- Needed: 6,000 a year, three for each desktop robot arm.
- Purpose: presses a micro servo's ears against the plate that carries it.
- The servo's case is 22.8 x 12.2 mm, and the piece slides over it from the rear. The ears are 32.3 mm over all, 12.2 mm wide and 2.5 mm thick.
- Two M3 screws pass it and thread into the carrying plate. From the middle of the case they stand 9.6 mm to either side, across its length.
- The servo's flat lead, 3.6 x 1.2 mm, leaves one short end of the case behind the ears and must get past.
- Load: the screws are only run down until they seat; the plate's window takes the servo's torque. The base servo hangs under its plate, so its collar also carries the turret and arm: about 1.4 N with the payload, and a tilting moment of about 0.1 N m at full reach.
- Indoor use, assembled by pupils.

The clamping is light and the arm's load on the base servo's collar is small, so a flat ring of 3 mm acrylic, cut by laser, is enough. With the arm out to the side, the ears press that collar along one edge with 100 / 12.2 + 1.4 / 2 = 9 N. Were one long side to take it all, midway between the ears' middles, 27.6 mm apart, it would bend with 9 x 27.6 / 4 = 62 N mm. Beside the screw hole 3.45 mm of sheet is left, with a section modulus of 3.45 x 3² / 6 = 5.2 mm³, so the stress is 12 MPa; acrylic breaks at about 70 MPa.

Its window is 23.3 x 12.7 mm and slides over the case with 0.5 mm to spare. The outline is 40 x 26 mm with round ends. At 40 mm it reaches 3.85 mm beyond the tip of each ear. At 26 mm it leaves 1.8 mm of sheet outside the two 3.2 mm screw holes, and 1.65 mm between them and the window.

A notch 5 mm wide and 2 mm deep at one end of the window lets the lead run past the case. The end bar there is still 6.35 mm wide.

The part in OpenSCAD (millimetres):

```openscad
// Collar.

$fn = 96;

T = 3;  // acrylic sheet
CLEAR = 3.2;  // an M3 screw passes
SERVO_L = 22.8;
SERVO_W = 12.2;
WINDOW_L = SERVO_L + 0.5;
WINDOW_W = SERVO_W + 0.5;
NOTCH_L = 2;  // lets the lead pass
NOTCH_W = 5;
COLLAR_L = 40;
COLLAR_W = 26;
COLLAR_SCREWS = 19.2;

module holes(d, points) {
    for (p = points)
        translate(p) circle(d = d);
}

// The window for a servo's case, between the two collar screws.
module servo_window(x, y, hole) {
    translate([x, y]) square([WINDOW_L, WINDOW_W], center = true);
    holes(hole, [[x, y - COLLAR_SCREWS / 2], [x, y + COLLAR_SCREWS / 2]]);
}

module slot(length, width) {
    hull()
        for (side = [-1, 1])
            translate([side * (length - width) / 2, 0]) circle(d = width);
}

module collar() {
    linear_extrude(height = T)
        difference() {
            slot(COLLAR_L, COLLAR_W);
            servo_window(0, 0, CLEAR);
            translate([WINDOW_L / 2, 0])
                square([2 * NOTCH_L, NOTCH_W], center = true);
        }
}

collar();
```
